The die ejector pushes needles up under each die. This part passes the cam's motion to the needles' push rod. Heights are from the cam shaft's axis, at the bottom of the stroke.

The cam is a hardened disc, 16 mm across and 8 wide, with its top at 7.4 mm; half a turn raises that by 1.2. Beside it come an 11 mm neck and then a 16 mm hub, which starts 7 mm from the disc's middle plane. The neck meets both with a 0.5 mm fillet. The push rod is 8 mm across, cannot turn, and ends at 13.4 mm with an M4 thread 7.5 deep. Around it a spring, 11.5 mm outside, presses down on your part at the same height with 14 N, rising to 16 N.

Rod and part are lowered in through an M20 x 1 hole. Expect 4,000 strokes an hour in a clean room. We need 60 a year.

The follower fills the 6 mm between cam and push rod with a round flange, flat where the cam rubs. At 13 mm across, the flange carries the whole spring and stays 0.5 mm from the hub. It must, because the hub's top stands at 8 mm, higher than the rubbing face at 7.4.

Two cheeks, 1.5 mm deep, straddle the cam with 0.15 mm of play on each side. They keep the follower from turning, so its stud cannot unscrew from the rod. They end 0.4 mm above the neck, at 5.9 mm. But the neck's fillet rises to 6 mm at the disc, so with the play taken up, a cheek's sharp inner edge would rub on it. Both inner edges therefore have a 0.3 mm chamfer, which starts at 6.2 mm, above the fillet.

The M4 stud is 6 mm long in a thread of 7.5, so the flange seats before the stud reaches the bottom.

It is turned from O1 tool steel, and the slot between the cheeks is milled. The load is only 16 N, but wear at 4,000 strokes an hour would lower the needles, so the face is hardened and ground. The stud stays soft, as a hard thread this thin could snap.

Sharp inner corners in the slot could crack in the quench, and a grinding wheel leaves a radius there, on which the cam's edge would ride, only 0.15 mm from the cheek. So a round-bottomed groove runs in the face along each cheek, 1 mm wide and 0.5 deep. That leaves the cam 6.3 mm of face.

The part in CadQuery (millimetres):

```python
"""Cam follower. Its cheeks straddle the cam.

z = 0 is the face that the cam rubs, 7.4 above the cam shaft's axis at the bottom of the stroke. The stud points up, and the shaft runs along x.
"""

import math
import cadquery as cq

THREAD_PITCH = {2: 0.4, 2.5: 0.45, 3: 0.5, 4: 0.7, 5: 0.8, 6: 1, 8: 1.25, 10: 1.5, 14: 1.5, 16: 2, 20: 1.5, 24: 3, 30: 3.5}
CAM_WIDTH = 8
FOLLOWER = (13, 6, 1.5)
GROOVE, CHAMFER = 1, 0.3  # width of the round relief along each cheek; on the cheeks' inner edges, to clear the fillet of the cam's neck


def threaded_end(d, shoulder, tip, pitch=None):
    """(radius, z) of a male thread from its shoulder on: relief, crest and chamfer."""
    pitch, way = pitch or THREAD_PITCH[d], math.copysign(1, tip - shoulder)
    root, relief = round(d / 2 - 0.7 * pitch, 1), shoulder + way * 2 * pitch
    return [(root, shoulder), (root, relief), (d / 2, relief), (d / 2, tip - way * (d / 2 - root)), (root, tip)]


ROD_STUD = 6

d, flange, cheeks = FOLLOWER
body = (
    cq.Workplane("XZ")
    .polyline([(0, -cheeks), (d / 2, -cheeks), (d / 2, flange), *threaded_end(4, flange, flange + ROD_STUD), (0, flange + ROD_STUD)])
    .close()
    .revolve(360, (0, 0), (0, 1))
)
wall = (CAM_WIDTH + 0.3) / 2
slot = (
    cq.Workplane("XZ")
    .moveTo(wall, 0)
    .threePointArc((wall - GROOVE / 2, GROOVE / 2), (wall - GROOVE, 0))
    .lineTo(GROOVE - wall, 0)
    .threePointArc((GROOVE / 2 - wall, GROOVE / 2), (-wall, 0))
    .lineTo(-wall, CHAMFER - cheeks)
    .lineTo(-wall - CHAMFER - 1, -cheeks - 1)  # the chamfers run on past the cheeks' ends
    .lineTo(wall + CHAMFER + 1, -cheeks - 1)
    .lineTo(wall, CHAMFER - cheeks)
    .close()
    .extrude(d, both=True)
)

result = body.cut(slot)
```
